On top of a prosthetic knee sits the male half of the standard four-screw coupling: four faces leaning 15°, 17.4 mm apart at the top, 11 mm above an aluminium dome. Measured down from the dome's top, this part has a 22.2 mm seat, 3.5 mm deep with a 0.5 mm shim in it, then an M16 × 1 thread; an M3 screw comes in at 7.5 mm to keep its angle, a latch below rises to 13.5 mm and must stop there, and the latch's spring, 7.5 mm across, needs its upper end at 5 mm. It bears 159 N m at the proof load and millions of smaller cycles, in sweat; 1,200 a year.

The coupling's screws press hard on the four faces, and the neck bends at each step, so this is 420 stainless, hardened to 38 HRC and passivated. It is turned, then its four faces are milled. They end in an R3 root, which keeps the stress at the neck down.

A flange 22 mm wide and 3 mm thick spreads the moment over the shim. Tightened to 120 N m, the M16 thread pulls with 120 / (0.2 × 0.016) = 37.5 kN and keeps the flange seated. The thread runs out into a round relief 1.5 mm wide, as a square groove would be a notch just where the shank is loaded most.

The shank ends 13.5 mm down, as the latch's stop. A pocket 8 mm wide and 8.5 mm deep houses the spring, and a 3.3 mm side pocket takes the M3 screw's point.

CAD program (FreeCAD, mm):

```python
"""Pyramid."""

import FreeCAD as App
import Part
from FreeCAD import Vector
import math

LOCK_TRAVEL = 6
LEAD_IN = 0.3
DOME_TOP = 84.5
PYRAMID_H, PYRAMID_AF, PYRAMID_ANGLE = 11, 17.4, 15
PYRAMID_ROOT_R, PYRAMID_ROOT_Z = 3, 0.8
CROWN_R, CROWN_ROUND, CORNER_ANGLE = 10.5, 1.8, 10
COLLAR_R, COLLAR_H, COLLAR_COVE = 10.3, 0.4, 1.2
FLANGE_D, FLANGE_T = 22, 3  # sunk flush into the dome
SHANK_D = 16
SHANK_L = 13.5
RELIEF_W = 1.5
KEEPER_Z = 77
KEEPER_POCKET_D, KEEPER_TIP_Y = 3.3, 6.2
SPRING_FITTED = 14.5
SPRING_POCKET_D = 8
SPRING_POCKET_L = SPRING_FITTED - LOCK_TRAVEL


def corner_arc(before, corner, after, radius):
    """The arc that rounds the corner between two straight lines."""
    a = (before - corner).normalize()
    b = (after - corner).normalize()
    half = a.getAngle(b) / 2
    reach = radius / math.tan(half)
    middle = corner + (a + b).normalize() * (radius / math.sin(half) - radius)
    return Part.Arc(corner + a * reach, middle, corner + b * reach)


def drill_point(diameter, angle=140):
    return diameter / 2 / math.tan(math.radians(angle / 2))


def pyramid_section():
    """Half section of the turned pyramid; z = 0 is the top of its flange. A round relief joins flange and shank."""
    neck = Vector(CROWN_R - (PYRAMID_H - COLLAR_H) * math.tan(math.radians(CORNER_ANGLE)), 0, COLLAR_H)
    major, root, pocket = SHANK_D / 2, (SHANK_D - RELIEF_W) / 2, SPRING_POCKET_D / 2
    floor = SPRING_POCKET_L - SHANK_L
    collar = Vector(COLLAR_R, 0, COLLAR_H)
    crown = Vector(CROWN_R, 0, PYRAMID_H)
    top = Vector(0, 0, PYRAMID_H)

    crown_round = corner_arc(neck, crown, top, CROWN_ROUND)
    cove = corner_arc(collar, neck, crown, COLLAR_COVE)
    relief_start = Vector(major, 0, -FLANGE_T - RELIEF_W)
    relief_end = Vector(major, 0, -FLANGE_T)
    relief = Part.Arc(relief_start, Vector(root, 0, -FLANGE_T - RELIEF_W / 2), relief_end)

    shank = Part.makePolygon([
        crown_round.EndPoint,
        top,
        Vector(0, 0, floor + drill_point(SPRING_POCKET_D)),
        Vector(pocket, 0, floor),
        Vector(pocket, 0, LEAD_IN - SHANK_L),
        Vector(pocket + LEAD_IN, 0, -SHANK_L),
        Vector(root, 0, -SHANK_L),
        Vector(major, 0, major - root - SHANK_L),
        relief_start,
    ])
    flange = Part.makePolygon([
        relief_end,
        Vector(FLANGE_D / 2, 0, -FLANGE_T),
        Vector(FLANGE_D / 2, 0, 0),
        Vector(COLLAR_R, 0, 0),
        collar,
        cove.StartPoint,
    ])
    side = Part.LineSegment(cove.EndPoint, crown_round.StartPoint)
    edges = shank.Edges + [relief.toShape()] + flange.Edges
    edges += [cove.toShape(), side.toShape(), crown_round.toShape()]
    return Part.Face(Part.Wire(edges))


def pyramid_flank():
    """What is milled away for one of the four faces, seen along that face."""
    top = PYRAMID_H + 1

    def face(z):
        x = PYRAMID_AF / 2 - (PYRAMID_H - z) * math.tan(math.radians(PYRAMID_ANGLE))
        return Vector(x, -SHANK_D, z)

    outer = Vector(SHANK_D, -SHANK_D, PYRAMID_ROOT_Z)
    root = corner_arc(face(top), face(PYRAMID_ROOT_Z), outer, PYRAMID_ROOT_R)
    lines = Part.makePolygon([root.EndPoint, outer, Vector(SHANK_D, -SHANK_D, top), face(top), root.StartPoint])
    return Part.Face(Part.Wire([root.toShape()] + lines.Edges))


pyramid = pyramid_section().revolve(Vector(0, 0, 0), Vector(0, 0, 1), 360)
flank = pyramid_flank().extrude(Vector(0, 2 * SHANK_D, 0))
for angle in range(0, 360, 90):
    pyramid = pyramid.cut(flank.rotated(Vector(0, 0, 0), Vector(0, 0, 1), angle))

# Pocket for the keeper. Both threads start within 10 degrees of their places, and the shim takes up the rest
keeper_pocket = Part.makeCylinder(KEEPER_POCKET_D / 2, SHANK_D, Vector(0, KEEPER_TIP_Y, KEEPER_Z - DOME_TOP), Vector(0, 1, 0))
pyramid = pyramid.cut(keeper_pocket)

result = pyramid.removeSplitter()
Part.show(result)
```
